This is the structural member between shoulder and elbow of a mobile robot's arm. All distances are from the shoulder axis.

- Shoulder socket: 50.3 mm bore, from 50 mm (closed) to 95 mm.
- Elbow socket: 50.3 mm bore, from 361 mm to 405.7 mm, with a flat face beyond it at 406 mm.
- Both sockets have a screw on each side, level with the tube's axis: M4 at 84 mm and M3 at 383.5 mm.
- When the arm is folded, the forearm lies over the tube: its rubber pad rests on the top from 123 to 141 mm, and its own tubes pass 12 mm above.
- The elbow's gearmotor, 42 mm in diameter, lies inside from 241 mm onward.
- Leads of 4 and 6 mm enter from a driver on one side, at 150 and 177 mm.
- Bending: up to 229 N m in the vertical plane when the arm stops hard.
- The customer wants two M3 fixing points on top for accessories.
- Low mass; dust and splashes.
- Two a year.

The sockets and the motor leave room for a round tube of 50 mm with a 2 mm wall: 46 mm inside gives the motor 2 mm all round. Drawn 6061-T6 tube is sawn to 355.5 mm and drilled in a jig. It isn't ground, because the sockets' 0.3 mm of play is filled with adhesive. Cross holes at both ends let screw tips pin the bonds.

It stops 0.5 mm short of the elbow's face, so length errors don't hold the joint open.

Two 12 mm side holes take grommets for the leads. They lie near the neutral axis of vertical bending. The top has two M3 threads at 110 and 150 mm, and a plugged 20 mm hole at 225 mm. That hole is the weakest section, with a modulus of about 2,300 mm³: 229,000 / 2,300 = 100 MPa across the section, well under the yield of 240 that drawn 6061-T6 tube is sure to have. The hole's edge sees more: three to four times the plain tube's 229,000 / 3,480 = 66 MPa, so about 200 to 260 MPa. At worst that is over 240, so the edge can yield a little when the arm stops hard. The tube still holds, but repeated stops can start a crack there, so the edge must be deburred, and checked for cracks whenever the plug is out. The hole should move to the side away from the driver: there its edge lies within 10 mm of the neutral axis, where the plain tube sees at most 66 × 10 / 25 = 26 MPa.

The forearm's pad comes down between the two M3 threads. An accessory must stay clear of it and under 12 mm high, or come off before the arm is folded; a plate across both threads would lie under the pad.

The part in build123d (millimetres):

```python
"""Upper tube. z runs along its axis from the shoulder, +y (RIGHT here) is up on the arm, and +x (AFT) faces the driver."""

from build123d import *

AFT = (1, 0, 0)
RIGHT = (0, 1, 0)
HANGING = (Align.CENTER, Align.CENTER, Align.MAX)
STANDING = (Align.CENTER, Align.CENTER, Align.MIN)
CLEARANCE = {3: 3.4, 4: 4.5, 5: 5.5, 6: 6.6, 8: 9}
TAP_DEPTH = {3: 9, 4: 12, 5: 14, 6: 18, 8: 24}
CASE_X = (-44, 39)
FLANGE_T = 10
SOCKET_X = 50
UPPER_LENGTH = 460
UPPER_D = 50
TUBE_WALL = 2
SOCKET_DEPTH = 45
UPPER_END = UPPER_LENGTH + CASE_X[0] - FLANGE_T
UPPER_SCREWS_X, DRIVER_LEADS_X, LEAD_HOLE = (84, UPPER_END - SOCKET_DEPTH / 2), (150, 177), 12
SIGHT_X, SIGHT_HOLE, UPPER_FIXINGS_X = 225, 20, (110, 150)  # the plugged hole and two spare fixings on top of the tube


def drill(points, normal, d, depth):
    with Locations(*[Plane(p, z_dir=normal) for p in points]):
        Cylinder(d / 2, depth, align=HANGING, mode=Mode.SUBTRACT)


def tap(points, normal, m, depth=None):
    drill(points, normal, m, depth or TAP_DEPTH[m])


def clear(points, normal, m, depth):
    drill(points, normal, CLEARANCE[m], depth)


def disc(d, z0, z1, at=(0, 0), mode=Mode.ADD):
    with Locations((*at, z0)):
        Cylinder(d / 2, z1 - z0, align=STANDING, mode=mode)


def bore(d, z0, z1, at=(0, 0)):
    disc(d, z0, z1, at, Mode.SUBTRACT)


def tube(d, z0, z1, inside=None):
    disc(d, z0, z1)
    bore(inside or d - 2 * TUBE_WALL, z0, z1)


r = UPPER_D / 2
with BuildPart() as upper:
    tube(UPPER_D, SOCKET_X, UPPER_END - 0.5)
    for s in (-1, 1):
        for z, m in zip(UPPER_SCREWS_X, (4, 3)):
            clear([(s * r, 0, z)], (s, 0, 0), m, 4)  # the screws' tips pin the bonded ends
    drill([(0, r, SIGHT_X)], RIGHT, SIGHT_HOLE, 6)
    tap([(0, r, z) for z in UPPER_FIXINGS_X], RIGHT, 3, TUBE_WALL + 1)
    drill([(r, 0, x) for x in DRIVER_LEADS_X], AFT, LEAD_HOLE, 6)

result = upper.part
```
